- Joins a drive rod's eye to a cast fork in a robot arm; the eye swings on it.
- Datum: the fork's middle, Z = 0.
- Fork: two cheeks, each from 38 to 70 mm out, bored 45 mm.
- Eye: two tapered roller bearings of 35 × 62 × 18 mm, their inner rings' outer faces at Z ±22. Seals of 45 mm bore run at 26 to 33 mm on both sides.
- On the +Z side a loose sleeve, 44.95 mm outside and 35.05 mm inside, fills the gap from Z 22 to 72. An 8 mm locknut, M35 × 1.5, presses on it and sets the bearings.
- With the arm folded, its walls stand 116 mm out on either side of the fork. With the arm half open, the fork is clear of them, and the pin has a free way out sideways.
- Load: up to 67 kN across the pin, in both directions.
- 600 a year; it must come out for repairs.

With 67 kN shared by two bearings, and the supports taken at mid-cheek, the pin bends with 33.5 kN × 41 mm = 1.37 kN m. On 35 mm diameter that is 326 MPa, reversing. Tempered 42CrMo4 bears that as a rare peak, so I turn the pin from it and grind its seats. At the inside corner at Z −22 the pin still bends with 33.5 kN × 32 mm = 1.07 kN m, or 255 MPa before the notch adds to it: if that corner were sharp, a crack could start there. So it has a radius of 0.8 mm, which the inner ring's own 1 mm corner clears. With it the notch raises the stress about 2.6 times, to some 660 MPa. That is just over the steel's yield of 650 MPa, so at full load the corner's skin yields a little, and this too is borne only as a rare peak.

The pin enters from the −Z side. A head of 74 × 10 mm lies against the −Z cheek. Next comes a 45.05 mm seat, pressed into that cheek. It runs on at 45 mm as the seal's track and ends at Z −22, where it is the shoulder for the first bearing.

From there 35.01 mm carries both inner rings and the sleeve. A 3.15 mm relief and the M35 × 1.5 thread follow, up to Z 82. Tightening the nut sets the bearings without drawing the fork's cheeks together.

CAD program (build123d, mm):

```python
"""Fork pin."""

import math
from collections import defaultdict, namedtuple
from build123d import *

STOCK = 3
PRESS = 0.05
BEARING_FIT = 0.01
Seat = namedtuple("Seat", "plane steps cored", defaults=(0,))  # steps: (diameter, depth), widest first
Facing = namedtuple("Facing", "plane d bore height", defaults=(0, STOCK + 2))  # d: a diameter, or length and width
Turning = namedtuple("Turning", "start outside inside edge", defaults=((), 0.5))  # (diameter, up to z) in turn


def polar(r, angle, about=(0, 0)):
    return about[0] + r * math.cos(math.radians(angle)), about[1] + r * math.sin(math.radians(angle))


def four(x, y, about=(0, 0)):
    return [(about[0] + i * x, about[1] + j * y) for i, j in ((1, 1), (-1, 1), (-1, -1), (1, -1))]


def pilot(holes):
    """Diameter and full depth of the drill that comes first."""
    if holes.kind == "tap":
        return round(holes.d - holes.pitch + 0.001, 1), holes.depth + 2 * holes.pitch
    if holes.kind == "ream":
        return (holes.d - 0.2 if holes.d <= 13 else math.ceil(holes.d * 2 - 1) / 2), holes.depth + holes.run_out
    return holes.d, holes.depth


def flat_drill(d):
    return d > 25


def spun(profile, plane=Plane.XY):
    """A solid of revolution about the plane's normal, from (radius, height) or (radius, height, fillet)."""
    with BuildPart() as part:
        with BuildSketch(Plane.XZ) as section:
            if any(len(p) > 2 for p in profile):
                add(belt(corners([(*p, 0)[:3] for p in profile])))
            else:
                Polygon(*[p for p, q in zip(profile, profile[1:] + profile[:1]) if math.dist(p, q) > 1e-6], align=None)
        revolve(section.sketch, Axis.Z)
    return plane.location * part.part


def corners(points):
    """The circles that round a polygon's corners (x, y, radius)."""
    if sum(a[0] * b[1] - a[1] * b[0] for a, b in zip(points, points[1:] + points[:1])) < 0:
        points = points[::-1]
    circles = []
    for before, (x, y, r), after in zip(points[-1:] + points[:-1], points, points[1:] + points[:1]):
        u, v = ((Vector(p[:2]) - Vector(x, y)).normalized() for p in (before, after))
        centre = Vector(x, y) + (u + v) * (r / u.cross(v).length if r else 0)
        circles.append((centre.X, centre.Y, math.copysign(r, v.cross(u).Z)))
    return circles


def belt(circles, grow=0):
    """The outline drawn tight round circles (x, y, radius), anticlockwise; a negative radius is a hollow."""
    wheels = [(Vector(x, y), r + grow) for x, y, r in circles]
    pairs = list(zip(wheels, wheels[1:] + wheels[:1]))
    normals = [math.degrees(math.atan2((b - a).Y, (b - a).X) - math.acos((p - q) / (b - a).length)) for (a, p), (b, q) in pairs]
    edges = []
    for ((a, p), (b, q)), comes, goes in zip(pairs, normals[-1:] + normals[:-1], normals):
        wrap = (goes - comes) % 360 if p > 0 else -((comes - goes) % 360)
        if p:
            edges.append(Edge.make_three_point_arc(*(a + Vector(polar(p, comes + wrap * t)) for t in (0, 0.5, 1))))
        edges.append(Edge.make_line(a + Vector(polar(p, goes)), b + Vector(polar(q, goes))))
    return Face(Wire(edges))


def prism(circles, z0, z1, plane=Plane.XY):
    return plane.location * Solid.extrude(Pos(0, 0, z0) * belt(circles), (0, 0, z1 - z0))


def contour(start, steps, edge, way=1):
    """The (radius, z) outline of stepped diameters, each outer corner chamfered; way is -1 in a bore."""
    points, radii = [], [d / 2 for d, _ in steps]
    for k, (r, (_, end)) in enumerate(zip(radii, steps)):
        inner_edge = 0 if way < 0 and r < 17 else edge  # the steps of narrow bores are drilled
        cuts = [min(inner_edge, max(way * (r - radii[n]) / 2, 0)) if 0 <= n < len(radii) else edge for n in (k - 1, k + 1)]
        a, b = (c if r and c >= 0.2 else 0 for c in cuts)
        points += [(r - way * a, start), (r, start + a), (r, end - b), (r - way * b, end)]
        start = end
    return [p for p, q in zip(points, points[1:] + [None]) if p != q]


def turned(t):
    """A turned body along Z."""
    inside = t.inside or [(0, t.outside[-1][1])]
    return spun(contour(t.start, t.outside, t.edge) + contour(t.start, inside, t.edge, -1)[::-1])


def sleeve(d, bore, z0, z1):
    return spun([(bore / 2, z0), (d / 2, z0), (d / 2, z1), (bore / 2, z1)])


def machine(*cuts):
    """Takes faces, seats and holes out of the piece that is being built."""
    waste = defaultdict(list)
    for cut in cuts:
        if isinstance(cut, Facing) and isinstance(cut.d, tuple):
            tools = [prism([(*p, 0) for p in four(cut.d[0] / 2, cut.d[1] / 2)], 0, cut.height, cut.plane)]
        elif isinstance(cut, Facing):
            tools = [cut.plane.location * sleeve(cut.d, cut.bore, 0, cut.height)]
        elif isinstance(cut, Seat):
            r, tops = cut.steps[0][0] / 2, [0.5] + [depth for _, depth in cut.steps]
            walls = [p for (d, depth), top in zip(cut.steps, tops) for p in ((d / 2, -top), (d / 2, -depth))]
            tools = [spun([(0, STOCK), (r, STOCK), (r, 0.01), (r + 0.51, 0.01), *walls, (0, -tops[-1])], cut.plane)]
        else:
            d, depth = pilot(cut)
            mouth, sunk = cut.sink or (cut.d, 0)
            point = 0 if flat_drill(d) else 0.3 * d
            shoulder = [(mouth / 2, -sunk), (cut.d / 2, -sunk)] if sunk else []
            hole = spun([(0, 2), (mouth / 2, 2), *shoulder, (cut.d / 2, -cut.depth), (d / 2, -cut.depth), (d / 2, -depth), (0, -depth - point)])
            tools = [cut.plane.location * Pos(*p) * hole for p in cut.points]
        waste[type(cut)] += tools
    for tools in waste.values():
        add(tools, mode=Mode.SUBTRACT)


PIN_D = 35
FORK_GAP = 38
FORK_HALF = 70
FORK_BORE = 45
ROD_BEARING = (PIN_D, 62, 18)  # 32007 X
EYE_RIB = 4
CONE_BACK = EYE_RIB + ROD_BEARING[2]  # from an eye's middle
RELIEF = 3.15  # groove at the end of a thread
SEAL_TRACK = 45
CORNER_R = 0.8  # at the first bearing's shoulder; the inner ring's own corner is 1


def thread_end(d, start, end):
    return [(d - 2.6, start + RELIEF), (d, end)]


def drilled(turning, *holes):
    with BuildPart() as part:
        add(turned(turning))
        machine(*holes)
    return part.part


FORK_PIN = Turning(-80, [(74, -FORK_HALF), (FORK_BORE + PRESS, -FORK_GAP), (SEAL_TRACK, -CONE_BACK), (PIN_D + BEARING_FIT, 66), *thread_end(PIN_D, 66, 82)], edge=1)

def make_fork_pin():
    with BuildPart() as part:
        add(drilled(FORK_PIN))
        circles = part.edges().filter_by(GeomType.CIRCLE)
        fillet([e for e in circles if abs(e.center().Z + CONE_BACK) < 0.01 and e.radius < PIN_D / 2 + 1], CORNER_R)
    return part.part


result = make_fork_pin()
```
